- Takes thrust from a ball nut inside a beam to a carrier outside: 724 N, 2,170 N at peak. Keeps the nut from turning: 0.64 N m, 1.92 N m at peak.
- Datum: screw axis; x along, y outward, z up.
- Nut: 22 mm body from x −15 to 19, flange on x −15, M3 screws at y, z ±10, grease hole at x 0 facing y. Screw 12 mm.
- Beam: walls at y −13.75 and 15.75, z ±13.75, inside corners R 4; slot 6 mm wide at z 0; outside at y 19.5.
- End stop meets it at x 25.
- Carrier: seat 70 H7 long, 28 mm high, y 20 to 27; M3 threads at x ±30, z ±9. Grease arrives at x 0, z 9 through a 3 × 1 O-ring.
- A 10 mm band crosses above y 25.5, over rollers 5 × 10.2 mm on 2.5 × 20 mm pins at x ±20, y 23.
- Felts, 1.5 mm wide, along both long edges, backs at y 21.2.
- 1,000 yearly.

Barrel, tongue and yoke are one piece, since a joint inside the slot would have no room for screws. It is milled from 6061-T6; the nut's seat and flange face are cut last, located on the joint face.

The barrel is 26 mm square, which leaves 2 mm of wall round the 22 H7 bore and 0.75 mm to the nearest beam walls, 0.65 mm in their corners. The tongue, 30 × 5 mm, clears the slot by 0.5 mm a side. At peak the thrust bends it to 2,170 × 20 / 750 = 58 MPa at y 20, and the nut's torque adds 1,920 / 125 = 15 MPa: 73 MPa in all.

The yoke is 69.98 mm long, so its ends take the thrust and its four screws only the tipping: 2,170 × 27 / 65 / 2 = 450 N each from the thrust and 1,920 / 23 / 2 = 42 N from the torque, 492 N on the most loaded one. That bends the arms to about 492 × 15 / 68 = 109 MPa. The band rises between these arms and crosses the tongue in a channel 2 mm deep.

Grease runs along a 3 mm drilling in the tongue. It is drilled through the barrel from the side opposite the tongue, and the nut's body closes the entry.

CAD program (CadQuery, mm):

```python
"""Nut holder. A barrel for the nut, a tongue through the body's slot, and a yoke that is screwed into the carrier; all one piece."""

import math
import cadquery as cq

TAP_DRILL = {2.5: 2.05, 3: 2.5, 4: 3.3, 6: 5}
CLEAR = {2: 2.2, 2.5: 2.9, 3: 3.4, 4: 4.5, 6: 6.4}  # ISO 273
DRILL_POINT = 140
LEAD_IN = 0.5
FIT_PLAY, PIN_TIGHT = 0.02, 0.02  # of a pilot in its H7 seat; of a pressed dowel pin
BODY_W = 45
HALF = BODY_W / 2
AXIS_Y = 3  # of the screw, from the middle of the beam; CARRIER_IN and the other _Y sizes count from there too
BAND_WAY = 10.5
NUT_D = 22
NUT_HOLES = [(y, z) for y in (-10, 10) for z in (-10, 10)]
NUT_THREAD = (7, 9)
HOLDER_W, HOLDER_R = 26, 3
HOLDER_FRONT, HOLDER_BACK, HOLDER_BORE_L, HOLDER_HOLE = -15, 25, 35, 13
TONGUE_L, TONGUE_T, TONGUE_Y = 30, 5, 28
YOKE_L = 70
YOKE_BORE_D = 5.8
YOKE_GRIP = 3
YOKE_SCREWS = [(x, z) for x in (-30, 30) for z in (-9, 9)]
PIN_D, PIN_L, PUNCH_D = 2.5, 20, 2  # ISO 2338
BALL_D, BALL_TIGHT, BALL_Z = 2.5, 0.05, 11.5
GREASE_D = 2
GREASE_Y = 26
GREASE_Z = 9
FEED_D, FEED_DEPTH = 3, 35.4
RING_SEAT_D = 5.2
RING_SEAT_DEPTH = 0.8
CARRIAGE_L = 105
CARRIER_IN = 23
CARRIER_H = 28
TUNNEL_Y = 30
TUNNEL_R = 2.5
ROLLER_X = (-20, 20)
ROLLER_Y = 26
PIN_DEPTH, BALL_DEPTH = (CARRIER_H + PIN_L) / 2, (CARRIER_H + BALL_D) / 2 - BALL_Z
FELT_T, FELT_SQUEEZE, SIDE_FELT_W, END_FELT_W = 2, 0.3, 1.5, 3
FELT_Y = HALF + FELT_T - FELT_SQUEEZE
REAM_STOCK = 0.2


def facing(tool, plane, origin, points=((0, 0),)):
    """The tool at places on a face; the plane's normal points out of the material."""
    shape = tool.val()
    return (
        cq.Workplane(plane, origin=origin)
        .pushPoints(list(points))
        .eachpoint(lambda loc: shape.moved(loc), True)
    )


def point_length(d):
    return d / 2 / math.tan(math.radians(DRILL_POINT / 2))


def drilling(d, depth, wide=0, wide_depth=0):
    """A blind hole down from z = 0 with its drill point; its upper part may be tapped or reamed wider."""
    hole = (
        cq.Workplane("XZ")
        .polyline([(0, 0), (0, -depth - point_length(d)), (d / 2, -depth), (d / 2, 0)])
        .close()
        .revolve(360, (0, 0, 0), (0, 1, 0))
    )
    if wide:
        hole = hole.union(cq.Workplane("XY").circle(wide / 2).extrude(-wide_depth))
    return hole


def tapping(size, thread, depth):
    return drilling(TAP_DRILL[size], depth, size, thread)


def felt_step():
    """The step round the inner face of carrier and yoke, in which the felt strips lie."""
    return (
        cq.Workplane("XZ", origin=(0, inner, 0))
        .rect(CARRIAGE_L, CARRIER_H)
        .rect(CARRIAGE_L - 2 * END_FELT_W, CARRIER_H - 2 * SIDE_FELT_W)
        .extrude(CARRIER_IN - FELT_Y)
    )


inner, joint = CARRIER_IN - AXIS_Y, TUNNEL_Y - AXIS_Y
outward = (True, False, True)
holder = (
    cq.Workplane("XY", origin=(0, inner, 0))
    .box(YOKE_L - FIT_PLAY, joint - inner, CARRIER_H, centered=outward)
    .edges("|Z and >Y")
    .chamfer(LEAD_IN)
)

# The band rises between the yoke's arms and crosses the tongue in a channel
band_ways = (
    cq.Workplane("XZ", origin=(0, joint, 0))
    .pushPoints([(-YOKE_L / 2, 0), (YOKE_L / 2, 0)])
    .rect(YOKE_L - TONGUE_L, BAND_WAY)
    .extrude(joint - inner)
    .edges("|Y")
    .fillet(TUNNEL_R)
)
channel = cq.Workplane("XY", origin=(0, TONGUE_Y - AXIS_Y, 0)).box(
    YOKE_L, TUNNEL_Y - TONGUE_Y, BAND_WAY, centered=outward
)
holder = holder.cut(band_ways).cut(channel).cut(felt_step())

tongue = cq.Workplane("XY").box(TONGUE_L, inner, TONGUE_T, centered=outward)
barrel = (
    cq.Workplane("YZ", origin=(HOLDER_FRONT, 0, 0))
    .rect(HOLDER_W, HOLDER_W)
    .extrude(HOLDER_BACK - HOLDER_FRONT)
    .edges("|X")
    .fillet(HOLDER_R)
)
holder = holder.union(tongue).union(barrel)

# Seat 22 H7 for the ball nut
front = (HOLDER_FRONT, 0, 0)
holder = (
    holder.copyWorkplane(cq.Workplane("ZY", origin=front))
    .pushPoints([(0, 0)])
    .cboreHole(HOLDER_HOLE, NUT_D, HOLDER_BORE_L)
    .edges(cq.selectors.NearestToPointSelector(front))
    .chamfer(LEAD_IN)
)
holder = holder.cut(facing(tapping(3, *NUT_THREAD), "ZY", front, [(z, y) for y, z in NUT_HOLES]))
holder = (
    holder.copyWorkplane(cq.Workplane("XZ", origin=(0, inner, 0)))
    .pushPoints(YOKE_SCREWS)
    .cboreHole(CLEAR[3], YOKE_BORE_D, joint - inner - YOKE_GRIP)
)

# The roller pins go in from above; a punch drives them out from below
pins = [(x, 0) for x in ROLLER_X]
pin_top = (0, ROLLER_Y - AXIS_Y, CARRIER_H / 2)
pin_hole = drilling(PIN_D - REAM_STOCK / 2, PIN_DEPTH + 1, PIN_D - PIN_TIGHT, PIN_DEPTH)
holder = (
    holder.cut(facing(pin_hole, "XY", pin_top, pins))
    .copyWorkplane(cq.Workplane("XY", origin=pin_top))
    .pushPoints(pins)
    .hole(PUNCH_D)
)

# Grease way: in through an O-ring at the joint face, down under a plug ball, and along the tongue to the nut
grease_in = drilling(GREASE_D, TUNNEL_Y - GREASE_Y, RING_SEAT_D, RING_SEAT_DEPTH)
holder = holder.cut(facing(grease_in, "ZX", (0, joint, GREASE_Z)))
ball_hole = drilling(BALL_D - REAM_STOCK, CARRIER_H / 2 + 1, BALL_D - BALL_TIGHT, BALL_DEPTH)
holder = holder.cut(facing(ball_hole, "XY", (0, GREASE_Y - AXIS_Y, CARRIER_H / 2)))
# The nut's body closes this drilling where it enters the barrel
holder = holder.cut(facing(drilling(FEED_D, FEED_DEPTH), "XZ", (0, -HOLDER_W / 2, 0)))

result = holder
```
